Needed: the eye at the end of a push rod that swings the roller arm in a pallet fork. The rod is 28 mm round steel, and its end face is 50 mm from the eye's axis. It pushes with 35 kN and never pulls hard.

The eye takes a filament-wound bush, 18 mm bore, 22 mm outside, 25 mm long, and sits between two cheeks that are 26 mm apart. The arm's pivot pin, 20 mm in diameter, also crosses between these cheeks, 30 mm from the eye's axis. With the forks down, its centre lies 29 mm below the rod's axis and 6 mm beyond the eye. With the forks up, it lies 21.4 mm below and 21 mm back toward the rod. The fork's top plate lies over eye and rod, at the closest 16 mm above the eye's axis. Nothing may touch pin or plate.

It works dry, close to the floor. Quantity: 600 a year.

The pivot pin comes up under the eye's shank at full lift. With the rod's full half height of 14 mm the two would collide: 21.4 − 10 − 14 is less than nothing. So the underside is cut back to 10 mm below the axis, which leaves about 1.4 mm.

That section is 24 × 25 mm. The push gives 58 MPa, and its 2 mm offset adds 29 MPa. S355 takes this easily and welds to the rod.

I laser cut the eye from 25 mm plate. This matches the bush's length and leaves 0.5 mm to each cheek. At the weld the shank has the rod's full 28 mm height. That leaves 2 mm under the fork's plate, so the weld is ground flush on top.

Round the bush the eye's radius is only 14.5 mm, a wall of 3.5 mm, which clears the fork's plate by 1.5 mm. That is enough, because the rod pushes: the load passes from shank to bush, and the far side only holds the bush in. The seat is bored after welding, with a 0.5 mm lead-in at each end.

The model, in build123d:

```python
"""Rod eye. x runs along the rod. Its underside is relieved where the pivot pin passes."""

from build123d import *

ROD_D = 28
EYE_L = 50
EYE_T = 25
LEAD_IN = 0.5


def polygon(corners):
    """A face through corners (x, y) or (x, y, radius)."""
    face = Face(Wire.make_polygon([c[:2] for c in corners]))
    for x, y, r in (c for c in corners if len(c) == 3):
        face = face.fillet_2d(r, [face.vertices().sort_by_distance((x, y, 0))[0]])
    return face if face.normal_at().Z > 0 else -face


def outline(*corners, mode=Mode.ADD):
    add(polygon(corners), mode=mode)


def bush_seat(d, length, spot=(0, 0), start=0):
    """A reamed hole along z with a lead-in at each end."""
    r, c = d / 2, LEAD_IN
    section = polygon([(0, 0), (r + c, 0), (r, c), (r, length - c), (r + c, length), (0, length)])
    add(Pos(*spot, start) * Solid.revolve(Plane.XZ * section, 360, Axis.Z), mode=Mode.SUBTRACT)


with BuildPart() as eye:
    with BuildSketch():
        outline((-EYE_L, -ROD_D / 2), (-41, -ROD_D / 2), (-32, -10, 8), (0, -10), (0, ROD_D / 2), (-EYE_L, ROD_D / 2))
        Circle(14.5)
    extrude(amount=EYE_T)
    bush_seat(22, EYE_T)

result = eye.part
```
